An over-centre lever locks each arm of a folding drone. This pin is the lever's pivot, and it also takes the pull of the link screw.

Datum: the M5 link screw's axis, crossing the pin midway between the lever's cheeks; z runs up the pin.
- The lever has two cheeks with 9 mm bores, from 6.4 to 13.5 mm above and below the datum.
- Between them a stack of disc springs, 12 mm outside and 5.2 mm bore, sits under the screw's head and presses on the pin's outer side with 1.7 kN.
- A 3 mm spring pin at z = 15.7 stops the lever. Seen from above, it points 28.5° clockwise from the screw's outward direction.

The lever turns 132° by hand and must stay where it is put. The joint is greased but gets washed. Six to a craft, 9,000 a year.

Springs need a flat to sit on, and a round pin has none. I mill one 2.8 mm from the axis and 12.6 mm long, just over the springs' diameter. It is 7 mm wide there, which supports the discs round their bore. The full round is left in both cheeks.

A 5.2 mm hole passes the M5 screw freely, so the screw can be turned to set the springs. Flat and hole weaken the middle, where the bending is greatest. I estimate 350 MPa and so use hardened stainless 420.

The pin is turned to 8.95 mm. It ends flush with the lower cheek at z = -13.5 but runs on to 19.5 at the top, so that the stop pin's cross hole clears the lever.

A 2 mm groove at z = 10.5 holds an O-ring inside the upper cheek. Its drag keeps the lever in place. Chamfers of 0.5 mm ease assembly.

The part in OpenSCAD (millimetres):

```openscad
// Lever barrel.

$fn = 96;

BARREL = [-11, 33];
BARREL_D = 9;
BARREL_FIT = BARREL_D - 0.05;
BARREL_LEAD = 0.5;
DRAG_GROOVE = [6.5, 2];    // an O-ring 6.5 x 1.5 on each greased barrel holds link and lever where they are put
DRAG_Z = 10.5;
LINK_HOLE = 5.2;
LINK_SEAT = 2.8;
LINK_FLAT = 12.6;
KEEPER_X = 6.5;
SADDLE_T = 1.3;
CAM_R = 9.5;
CAM_THROW = 1.5;
LEVER_PIN = [KEEPER_X + SADDLE_T + CAM_R + CAM_THROW, 36];
CHEEK_H = 13.5;
LEVER_T = 7;
SHOULDER = 12.5;
STOP_PIN = 3;      // a pin in the barrel stops the shut lever on its link
STOP_Z = 15.7;
STOP_END = 19.5;
LINK_LEAN = atan2(LEVER_PIN[1] - BARREL[1], LEVER_PIN[0] - BARREL[0]);
STOP_TURN = -LINK_LEAN - atan2(LEVER_T / 2, SHOULDER)
    - asin((STOP_PIN / 2 + 0.1) / norm([LEVER_T / 2, SHOULDER]));

module barrel_blank(low, high, groove) {
    r = BARREL_FIT / 2;
    groove_r = DRAG_GROOVE[0] / 2;
    groove_low = groove - DRAG_GROOVE[1] / 2;
    groove_high = groove + DRAG_GROOVE[1] / 2;

    translate([0, 0, low])
        rotate_extrude()
            translate([0, -low])
                polygon([
                    [0, low],
                    [r - BARREL_LEAD, low],
                    [r, low + BARREL_LEAD],
                    [r, groove_low],
                    [groove_r, groove_low],
                    [groove_r, groove_high],
                    [r, groove_high],
                    [r, high - BARREL_LEAD],
                    [r - BARREL_LEAD, high],
                    [0, high]
                ]);
}

module cross_hole(d) {
    rotate([0, 90, 0])
        cylinder(d = d, h = BARREL_D + 1, center = true);
}

difference() {
    barrel_blank(-CHEEK_H, STOP_END, DRAG_Z);

    translate([LINK_SEAT, -BARREL_D / 2, -LINK_FLAT / 2])
        cube([BARREL_D, BARREL_D, LINK_FLAT]);

    cross_hole(LINK_HOLE);

    translate([0, 0, STOP_Z])
        rotate([0, 0, STOP_TURN])
            cross_hole(STOP_PIN);
}
```
